Two opposed pistons shift the air valve of a diaphragm pump: valve air at 7 bar pushes one outward when the space behind it is vented, and it pulls a carriage 12 mm until it stops on a flat cover. Measured from that cover with the piston resting on it, a 16 mm plastic bore guides it from 0.9 to 25.9 mm, and the carriage's 3 mm fork, with a 6.4 mm slot, stands from 28.4 to 31.4 mm; beyond the bore, the valve slide's body begins at 36.2 mm and its foot passes 5 mm below the axis. A 10 × 16 × 4.5 mm U-cup seals it, air must get in behind it from a 4 mm channel in the cover, and 10,000 are needed a year for use with grease and damp air.

The piston's pull is π × 8² × 0.7 = 140 N, light enough for plastic. Acetal slides well in a plastic bore, does not rust in damp air, and the whole round shape can be turned from bar.

The head is 15.7 mm across, with a groove 5 mm wide and 10 mm in root diameter for the U-cup. On its back stands a 12 mm boss, 1.5 mm high, which meets the cover. The open ring round it lets air from the channel balance the head.

A 9 mm rod carries the fork groove. It stays clear of the slide's foot below and ends at 34 mm, short of the slide's body. The neck in the groove is 6 mm thick and sees 140 / 28 = 5 MPa.

The piston only ever pulls. Its pulling shoulder therefore sits 0.05 mm from the fork, and the other 0.3 mm of play lies behind it, where it costs no travel.

The part in build123d (millimetres):

```python
"""Piston. From its back toward the carriage: a boss that stops it and lets air in behind it, and grooves for U-cup and fork.."""

from build123d import *

GASKET_FIT = 0.9
BLOCK_END = 53
PORT_PITCH = 12
PISTON_D = 16
PISTON_L = 13
ROD_R = 4.5
NECK_R = 3
FORK_X = 19.5
FORK_T = 3
BUSH_LEAD = (1, 0.4)
PISTON_R = PISTON_D / 2 - 0.15
PISTON_BOSS = (1.5, 6)
FORK_PLAY = 0.15
PISTON_BACK = BLOCK_END + GASKET_FIT - PORT_PITCH / 2
CUP_GROOVE = (5, 10, 5)  # from, to, radius
FORK_GROOVE = (PISTON_BACK - FORK_X - 2 * FORK_PLAY, PISTON_BACK - FORK_X + FORK_T + 0.05, NECK_R)  # the pistons only pull, so the play lies behind the fork
PISTON_END = FORK_GROOVE[1] + 2.5


def outline(*corners):
    """A polygon; a third number rounds that corner."""
    with BuildSketch() as s:
        with BuildLine():
            Polyline([c[:2] for c in corners], close=True)
        make_face()
        for c in corners:
            if len(c) == 3:
                fillet(s.vertices().sort_by_distance(c[:2])[0], c[2])
    return s.sketch


def turned(*corners, plane=Plane.XY):
    """A round body about the plane's x axis, from corners (along, radius)."""
    with BuildPart() as p:
        with BuildSketch(plane):
            add(outline(*corners))
        revolve(axis=Axis(plane.origin, plane.x_dir))
    return p.part


def groove(start, end, root, r):
    return [(start, r), (start, root), (end, root), (end, r)]


r, (lead, step), (back, boss) = PISTON_R, BUSH_LEAD, PISTON_BOSS

result = turned((0, 0), (0, boss), (back, boss), (back, r - step), (back + lead, r), *groove(*CUP_GROOVE, r), (PISTON_L - lead, r), (PISTON_L, r - step),
              (PISTON_L, ROD_R), *groove(*FORK_GROOVE, ROD_R), (PISTON_END, ROD_R), (PISTON_END, 0))
```
